Job: close the gap where an arm leaves the body of an agricultural drone, against spray, dust and a wash-down hose.

The arm is an aluminium tube, 53.975 mm in diameter. It passes through a round 58 mm opening, made by half-notches in an upper and a lower plastic shell whose walls are 1.6 mm thick. The shells close on the piece from above and below, and their seam leaves a 0.4 mm gap at each side. Only two snap studs hold the upper shell down; their barbs stand 0.3 mm proud of the bores of their rubber grommets.

Take the outer face of the shells at the seam as datum; above and below the seam it leans inward by 3°. Inward, a metal clamp begins 11.8 mm behind it. Outward, 18 mm of tube is free. The arm does not turn or slide here, but it shakes with the rotor. Pesticides and sun are daily company. Six go into each aircraft, 900 a year.

A soft ring has to grip the tube and fill the notches, and take sun and wet. EPDM does both, and compression moulding suits a small solid of revolution.

The bore is 52.4 mm, so the ring is stretched by 3% over the tube and holds without glue. Its neck is 58 mm as moulded; stretching makes it about 0.7 mm larger in radius, and the two shells squeeze that back as they close, which also presses rubber toward the seam.

In solid EPDM that squeeze is too hard for the upper shell's studs. It takes 0.7 mm from 2.7 mm of rubber, or 26%. At a modulus of 2.5 MPa that is 0.65 MPa, which on 58 x 1.6 mm of wall lifts the shell with 60 N at each arm and 360 N at all six. The two studs can't hold that, so the shell rides up and the seam opens. The ring is therefore a soft closed-cell EPDM sponge that needs at most 35 kPa for a squeeze of 25%; a blowing agent in the compound swells it to fill the mould. The lift is then about 3 N at each arm and 20 N in all; whether the studs hold that is still to be tried. So is the seal under a wash-down hose: the sponge presses on the shells with 35 kPa at most, and a jet at 10 m/s strikes with 50 kPa.

The neck reaches 6 mm inward, past the 1.6 mm wall and well short of the clamp. Outside, a 63 mm flange, 6 mm deep, overlaps the edge of the notches by 2.5 mm and stops the ring from being pushed inside. It touches the shells only beside the seam: at the top and bottom of the opening they stand 1.5 mm behind it, and there the neck alone seals. Its outer edge is rounded, so that water runs off. The step between neck and flange is where the mould parts.

CAD program (CadQuery, mm):

```python
"""Root collar. Soft closed-cell EPDM sponge, at most 35 kPa at 25% squeeze; z = 0 lies on the shells, whose notches close round the neck."""

import cadquery as cq

COLLAR_D, COLLAR_NECK, COLLAR_L = 63, 58, 6
COLLAR_BORE = 52.4

grip = COLLAR_BORE / 2
collar = (
    cq.Workplane("XZ")
    .moveTo(grip, -6)
    .lineTo(COLLAR_NECK / 2, -6)
    .lineTo(COLLAR_NECK / 2 + 0.1, 0)
    .lineTo(COLLAR_D / 2, 0)
    .lineTo(COLLAR_D / 2 - 0.1, 2.5)
    .radiusArc((COLLAR_D / 2 - 2.9, COLLAR_L), -3.5)
    .lineTo(grip, COLLAR_L)
    .close()
    .revolve(360, (0, 0, 0), (0, 1, 0))
)

result = collar
```
